Two pneumatic tools drive clips through a bracket's 4 mm walls, and need something solid behind them. That is this part; we need 12 a year.

Datum is the point on the tooling plate's face under the crossing of the two tool axes. Both axes lie 21 above the plate. One tool comes from +y and ends its stroke at y 25; the other comes from +x and ends at x 21. Each pushes with 295 N, and must meet the wall just before its stroke ends. Clip shanks of 8 mm come through the walls.

The bracket hangs on two 4 mm pins that point toward +y, at x -10, 8 high, and x 10, 33 high. The plate has M6 threads at x ±10, y -25. Clips scrape the faces every cycle.

A single block takes both tools, so the two clip positions can't shift against each other. Its faces stand at y 22 and x 18, each 3 short of the tool's end. A 4 mm wall therefore stops the tool 1 early, under full force.

The block is 36 x 56 x 40. Two crossing bores of 8.5 let the 8 mm shanks through. Pin holes 12 deep hold the pins by a press fit. A 4 m6 pin measures 4.004 to 4.012, so the holes are drawn at 4.00, and each is ground 0.005 to 0.010 under its measured pin. A hole of 3.98 would be too tight for hardened steel: the pin is at least 0.024 larger, which gives 210,000 x 0.024 / (2 x 4) = 630 N/mm² in the joint; at a friction of 0.1 it takes 9.5 kN to press in, or 760 N/mm² on the pin, and a plain steel dowel is crushed. The ground fit takes 4 kN at most, or 315 N/mm² on the pin.

Two 6.6 mm holes run down its full height for the M6 screws. The +y tool tilts it with 295 x 21 = 6.2 N·m; the screws are 9 from the far edge, so the pair must hold 0.7 kN, which is little for M6.

O1 is milled and drilled soft, then hardened to 56 HRC against scraping clips. The seat and the pin holes are ground afterwards, since hardening moves them, and the block is blackened.

The model, in OpenSCAD:

```openscad
// Anvil. Takes the force of both punches back into the plate; its bores clear the shanks of the clips, and its two pins line the bracket up with them.
// The origin is the middle of the block's foot, which lies at y -6 from the brief's datum.

$fn = 96;
eps = 0.01;

CLEAR_M6 = 6.6;
UNIT = [92, 64, 42];
ANVIL = [36, 56, 40];
ANVIL_R = 2;
ANVIL_BOLTS = [[-10, -19], [10, -19]];
ANVIL_PINS = [[-10, 8], [10, 33]];  // along and off the plate
ANVIL_PIN_D = 4;
ANVIL_PIN_DEPTH = 12;
ANVIL_PIN_DRILL = 3.7;
SHANK_BORE = 8.5;
CROSS_PUNCH_H = 6;  // from the block's middle toward +y

// A hole up from z = 0, open at its foot.
module hole(d, depth) {
    translate([0, 0, -eps]) cylinder(d = d, h = depth + eps);
}

// A blind hole that ends in the drill's point.
module drilled(d, depth) {
    rotate_extrude()
        polygon([[0, -eps], [d / 2, -eps], [d / 2, depth], [0, depth + d / 2 / tan(59)]]);
}

module slab(size, radius) {
    linear_extrude(size[2])
        offset(r = radius) offset(delta = -radius)
            square([size[0], size[1]], center = true);
}

difference() {
    slab(ANVIL, ANVIL_R);

    for (p = ANVIL_BOLTS)
        translate([p[0], p[1], 0]) hole(CLEAR_M6, ANVIL[2] + eps);

    translate([0, 0, UNIT[2] / 2])
        rotate([90, 0, 0])
            cylinder(d = SHANK_BORE, h = ANVIL[1] + 2 * eps, center = true);

    translate([0, CROSS_PUNCH_H, UNIT[2] / 2])
        rotate([0, 90, 0])
            cylinder(d = SHANK_BORE, h = ANVIL[0] + 2 * eps, center = true);

    for (p = ANVIL_PINS)
        translate([p[0], ANVIL[1] / 2, p[1]]) rotate([90, 0, 0]) {
            hole(ANVIL_PIN_D, ANVIL_PIN_DEPTH);  // after hardening, each is ground 0.005 to 0.010 under its measured m6 pin
            drilled(ANVIL_PIN_DRILL, ANVIL_PIN_DEPTH + 2);
        }
}
```
